- Seals the joint between the cylinder and cover of an air gripper, and four air ducts that open into it. Three lead on into the cover; the one at X −10.1, Y −8.1 ends at the joint.
- Datum: the cylinder's axis, in the joint; sizes in mm.
- Cylinder mouth: oval 21.5 × 15.8, R5.5, flared by 0.4 all round.
- Cover's groove: 1.4 deep and 1.5 wide, its outer wall 1.2 outside the oval. Round pockets of 3.7 lie at X ±10.1, Y ±8.1, one at each 1.4 duct.
- The faces stand 0.1 apart when closed, so the total depth is 1.5.
- Air at up to 6.5 bar, 5 to 90 °C, slight oil and grease.
- Fitted by hand; a wrong way round should not be possible.
- 1,500 a year.

One closed shape has to follow an oval and ring four ducts, which no stock O-ring does. I mould it in NBR 70, which bears oil and 90 °C.

The band is 1.9 mm thick in a depth of 1.5 mm, so it is squeezed by 0.4 mm, or 21 percent. It is 1 mm wide in the 1.5 mm groove, which gives the rubber room to spread. Its outer edge lies 0.1 mm from the groove's wall, and pressure pushes it against that wall.

At each duct the band widens into an eye of 3.4 mm with a 1.6 mm hole, just larger than the duct. Radii of 0.3 mm join eyes and band and round the rims. The shape is symmetrical in all three directions, so it fits either way up and either way round. The mould parts at half height, which keeps flash off both sealing faces.

The part in CadQuery (millimetres):

```python
"""Cover gasket.

The origin lies on the cylinder's axis at half the gasket's height; fitted, that is 0.75 from the cylinder's face, inside the cover's groove.
"""

import math
import cadquery as cq

duct_x = 10.1
duct_y = 8.1
bore_length = 21.5
bore_width = 15.8
bore_radius = 5.5
groove_reach = 1.2
gasket_width, gasket_thick, gasket_round, gasket_play = 1, 1.9, 0.3, 0.1
eye_d, eye_hole = 3.4, 1.6
arc_x, arc_y = bore_length / 2 - bore_radius, bore_width / 2 - bore_radius
ducts_open = [(duct_x, -duct_y), (duct_x, duct_y)]
ducts_close = [(-duct_x, -duct_y), (-duct_x, duct_y)]
ducts = ducts_open + ducts_close


def oval(grow=0):
    """Section of the cylinder, larger by grow on every side."""
    return (
        cq.Sketch()
        .rect(bore_length + 2 * grow, bore_width + 2 * grow)
        .vertices()
        .fillet(bore_radius + grow)
    )


def on_band(v):
    return math.isclose(math.hypot(abs(v.x) - arc_x, abs(v.y) - arc_y), bore_radius + outer, abs_tol=0.001)


def near_duct(v):
    return any(math.dist((v.x, v.y), duct) < eye_d for duct in ducts)


# Seals the cylinder and each duct; it fits either way up and either way round
outer = groove_reach - gasket_play
base = cq.Workplane("XY", origin=(0, 0, -gasket_thick / 2))
eyes = base.pushPoints(ducts).circle(eye_d / 2).extrude(gasket_thick)
eye_holes = base.pushPoints(ducts).circle(eye_hole / 2).extrude(gasket_thick)
inside = base.placeSketch(oval(outer - gasket_width)).extrude(gasket_thick)

gasket = (
    base.placeSketch(oval(outer))
    .extrude(gasket_thick)
    .union(eyes)
    .edges("|Z")
    .filter(lambda e: on_band(e.Center()) and near_duct(e.Center()))
    .fillet(gasket_round)
    .cut(inside)
    .cut(eye_holes)
    .faces("|Z")
    .edges()
    .fillet(gasket_round)
)

result = gasket
```
